This piece bolts a servo motor to its machine and carries the shaft's fixed bearing, with 377 N across it, 150 N along it and coolant splash outside (IP65); we need 1,500 a year. Measured rearward from the flange face, it has a 95 j6 pilot 3 mm high and four 9 mm holes on a 115 mm circle, a 17 x 28 x 7 seal from 2.5, a shaft circlip from 13 to 14 that goes in from the front before the seal and opens to about 25 mm across, a 17 x 35 x 10 bearing from 14 with a retainer ring behind it on four M4 screws (56 mm circle), and at 11 the end of a 101 mm tube with an 87 mm bore and a 2.5 mm dowel standing 3.5 mm out at radius 47, 225 degrees clockwise from the top as seen from the shaft end. Four M5 bolts on a 77 mm circle, at top, bottom and sides, pull 3 kN each on sealed 10 mm washers, and customers use four M4 threads on a 40.5 mm circle round the shaft, where a 45 mm pulley seated level with the flange face must run clear.

The bearing, the seal and the pilot must share one axis, so I put them all in one casting and turn the seats. A356, gravity die cast with the riser on the solid hub, suits 1,500 a year.

Pockets 3 mm deep in front and others from 7 mm at the back leave a 4 mm web. Ribs stay on the four bolt lines, where they carry the hub and back up the 3 kN bolts. The bearing seat ends at 23.8, so the ring stands 0.2 mm proud and the retainer always clamps it. The M4 holes round the shaft are blind and end near 10, ahead of the bearing, so nothing leaks through them.

The hub face lies 0.5 mm behind the flange face out to 52 mm across, which keeps the pulley clear. An 86.93 mm spigot with an O-ring groove centres the tube, and each bolt hole has a pocket for an O-ring under its washer.

CAD program (CadQuery, mm):

```python
"""Front shield.

z runs rearward from the flange face and x points up; angles count clockwise from the top as seen from the shaft end.
"""

import math
import cadquery as cq

HOUSING_AT = 11
SEAL_AT = 2.5
FRONT_BEARING_AT = 14
SPIGOT_PLAY = 0.07  # on the diameter of every spigot
NIP = 0.2  # what a clamped ring stands proud of its seat; a bearing may be 0.12 narrow
LEAD_IN = 0.5
GROOVE_W = 2.1
GROOVE_DEPTH = 1.15
DRAFT = 2
CLEAR = {2.5: 2.9, 3: 3.4, 4: 4.5, 5: 5.5}  # clearance holes
PITCH = {2.5: 0.45, 3: 0.5, 4: 0.7, 5: 0.8}
DOWEL_R = 47
DOWEL_ANGLE = 225
DOWEL_HOLE = (2.7, 4)
FLANGE, FLANGE_T, FLANGE_CORNER = 100, 8, 10
PILOT_D, PILOT_H, PILOT_INNER_D = 95, 3, 88
MOUNT_CIRCLE, MOUNT_HOLE = 115, 9
COLLAR_D = 99
BOSS_H, BOSS_FROM = 1.5, 31  # the bosses of the tie bolts, and the radius at which they begin
HUB_D, HUB_LUG_R = 42, 26
HUB_FACE = 0.5  # behind the flange face, so that a pulley seated level with that face runs clear
HUB_HOLE_CIRCLE, HUB_HOLE_DEPTH = 40.5, 7  # M4
POCKET_D, POCKET_DEPTH, POCKET_DRAFT = 81, 3, 10
RIB_W, BOSS_W = 7.5, 19
TIE_CIRCLE, TIE_SINK_D, TIE_SEAT = 77, 10.5, 3.5
TIE_D = 5
TIE_WASHER = (5.3, 10, 1)  # ISO 7089 M5, plain steel: no rubber lies in the path of the preload
TIE_GLAND = (6.6, 1.3)
TIE_SINK = BOSS_H + TIE_SEAT + TIE_WASHER[2]
SEAL, SEAL_LIP_BORE = (17, 28, 7), 26  # the shaft's circlip goes in through the bore behind the seal
FRONT_BEARING = (17, 35, 10, 10, 4.76)  # 6003: bore, outside, width, balls and their size
FRONT_BORE, FRONT_SPIGOT_L = 87, 8
WEB_BACK, BACK_HUB_D, BACK_RIM_D, BACK_RIB_W = 7, 48, 78, 10
RETAINER_CIRCLE = 56
RETAINER_BORE = 30.5
RETAINER_AT = FRONT_BEARING_AT + FRONT_BEARING[2]
RETAINER_THREAD = 9.5
FRONT_GROOVE_AT = HOUSING_AT + 3


def tan(degrees):
    return math.tan(math.radians(degrees))


def from_front(z):
    """A workplane whose holes run rearward."""
    return cq.Workplane(cq.Plane(origin=(0, 0, z), xDir=(1, 0, 0), normal=(0, 0, -1)))


def from_back(z):
    """A workplane whose holes run forward."""
    return cq.Workplane("XY", origin=(0, 0, z))


def turned(points):
    """A turned piece, from the (radius, z) corners of its half section."""
    return cq.Workplane("XZ").polyline(points).close().revolve(360, (0, 0, 0), (0, 1, 0))


def ring_groove(bore, z):
    """An O-ring groove on the spigot that enters this bore."""
    inner_r, outer_r = bore / 2 - GROOVE_DEPTH, bore / 2
    return turned([(inner_r, z), (outer_r, z), (outer_r, z + GROOVE_W), (inner_r, z + GROOVE_W)])


def drilled_depth(d, thread):
    """Depth of the core hole under a blind thread."""
    return thread + 2.5 * PITCH[d]


def tapped(d, thread):
    """A blind tapped hole, down from z = 0."""
    core, depth = (d - PITCH[d]) / 2, drilled_depth(d, thread)
    return turned([(0, 0), (d / 2, 0), (d / 2, -thread), (core, -thread), (core, -depth), (0, -depth - core / tan(59))]).val()


def cored(outline, height, angle, radius):
    """What a die's core leaves: it widens from its floor upward, with the floor's edges rounded."""
    return cq.Workplane("XY").placeSketch(outline).extrude(height, taper=-angle).faces("<Z").edges().fillet(radius)


FRONT_SPIGOT_R = (FRONT_BORE - SPIGOT_PLAY) / 2
FRONT_SPIGOT_END = HOUSING_AT + FRONT_SPIGOT_L
FRONT_HUB_END = RETAINER_AT - NIP
SEAL_END = SEAL_AT + SEAL[2]
LIP_END = SEAL_END + 2.5
FRONT_RECESS = [(PILOT_INNER_D / 2 + LEAD_IN, -PILOT_H), (PILOT_INNER_D / 2, -PILOT_H + LEAD_IN), (PILOT_INNER_D / 2, -BOSS_H), (BOSS_FROM, -BOSS_H), (HUB_LUG_R, -LEAD_IN), (HUB_LUG_R, HUB_FACE),
                (SEAL[1] / 2 + 0.3, HUB_FACE), (SEAL[1] / 2, HUB_FACE + 0.8), (SEAL[1] / 2, SEAL_END), (SEAL_LIP_BORE / 2, SEAL_END), (SEAL_LIP_BORE / 2, LIP_END)]
FRONT_PILOT = [(PILOT_D / 2 - LEAD_IN, -PILOT_H), (PILOT_D / 2, -PILOT_H + LEAD_IN), (PILOT_D / 2, 0)]
FRONT_SEAT = [(FRONT_BEARING[1] / 2 + LEAD_IN, FRONT_HUB_END), (FRONT_BEARING[1] / 2, FRONT_HUB_END - LEAD_IN), (FRONT_BEARING[1] / 2, FRONT_BEARING_AT),
              (RETAINER_BORE / 2, FRONT_BEARING_AT), (RETAINER_BORE / 2, LIP_END)]
FRONT_BACK = [(33, FRONT_HUB_END), (35, FRONT_SPIGOT_END), (FRONT_SPIGOT_R - LEAD_IN, FRONT_SPIGOT_END), (FRONT_SPIGOT_R, FRONT_SPIGOT_END - LEAD_IN), (FRONT_SPIGOT_R, HOUSING_AT),
              (COLLAR_D / 2, HOUSING_AT), (COLLAR_D / 2, FLANGE_T)]


def flange_outline():
    return cq.Sketch().rect(FLANGE, FLANGE).vertices().fillet(FLANGE_CORNER)


def face_pockets():
    """Four pockets in the flange face, between the hub, its ribs and the bosses."""
    lean = POCKET_DEPTH * tan(POCKET_DRAFT)
    rib, boss, rim = RIB_W / 2 + lean, BOSS_W / 2 + lean, POCKET_D / 2
    ribs = [(-rim, -boss), (-BOSS_FROM, -rib), (BOSS_FROM, -rib), (rim, -boss),
            (rim, boss), (BOSS_FROM, rib), (-BOSS_FROM, rib), (-rim, boss), (-rim, -boss)]
    floor = (
        cq.Sketch()
        .circle(rim - lean)
        .circle(HUB_D / 2 + lean, mode="s")
        .polygon(ribs, mode="s")
        .polygon([(-y, x) for x, y in ribs], mode="s")
        .vertices()
        .fillet(1.5)
    )
    pockets = cored(floor, POCKET_DEPTH + PILOT_H + 2, POCKET_DRAFT, 1)
    return pockets.rotate((0, 0, 0), (1, 0, 0), 180).translate((0, 0, POCKET_DEPTH))


def back_pockets():
    """Four pockets between the ribs that carry the bearing hub"""
    floor = (
        cq.Sketch()
        .circle(BACK_RIM_D / 2)
        .circle(BACK_HUB_D / 2, mode="s")
        .rect(BACK_RIM_D + 2, BACK_RIB_W + 1, mode="s")
        .rect(BACK_RIB_W + 1, BACK_RIM_D + 2, mode="s")
        .vertices()
        .fillet(3)
    )
    return cored(floor, RETAINER_AT - WEB_BACK + 2, DRAFT, 2).translate((0, 0, WEB_BACK))


hub_hole = tapped(4, HUB_HOLE_DEPTH)
retainer_hole = tapped(4, RETAINER_THREAD)
dowel_angle = math.radians(DOWEL_ANGLE)

shield = (
    from_back(FLANGE_T)
    .placeSketch(flange_outline())
    .extrude(-FLANGE_T, taper=DRAFT)
    .faces(">Z")
    .workplane()
    .hole(PILOT_D)
    .union(turned([*FRONT_RECESS[::-1], *FRONT_PILOT, (COLLAR_D / 2, 0), *FRONT_BACK[::-1], *FRONT_SEAT]))
    .cut(face_pockets())
    .cut(back_pockets())
    .cut(ring_groove(FRONT_BORE, FRONT_GROOVE_AT))
)
shield = (
    shield.copyWorkplane(from_back(HOUSING_AT))
    .polarArray(MOUNT_CIRCLE / 2, 45, 360, 4)
    .hole(MOUNT_HOLE)
    .copyWorkplane(from_front(-BOSS_H))
    .polarArray(TIE_CIRCLE / 2, 0, 360, 4)
    .cboreHole(CLEAR[TIE_D], TIE_SINK_D, TIE_SINK)
    .copyWorkplane(from_front(-BOSS_H))
    .polarArray(TIE_CIRCLE / 2, 0, 360, 4)
    .hole(TIE_GLAND[0], TIE_SINK + TIE_GLAND[1])
    .copyWorkplane(from_back(HOUSING_AT))
    .pushPoints([(DOWEL_R * math.cos(dowel_angle), DOWEL_R * math.sin(dowel_angle))])
    .hole(*DOWEL_HOLE)
    .copyWorkplane(from_front(HUB_FACE))
    .polarArray(HUB_HOLE_CIRCLE / 2, 0, 360, 4)
    .cutEach(lambda loc: hub_hole.moved(loc), True)
    .copyWorkplane(from_back(FRONT_HUB_END))
    .polarArray(RETAINER_CIRCLE / 2, 0, 360, 4)
    .cutEach(lambda loc: retainer_hole.moved(loc), True)
)

result = shield
```
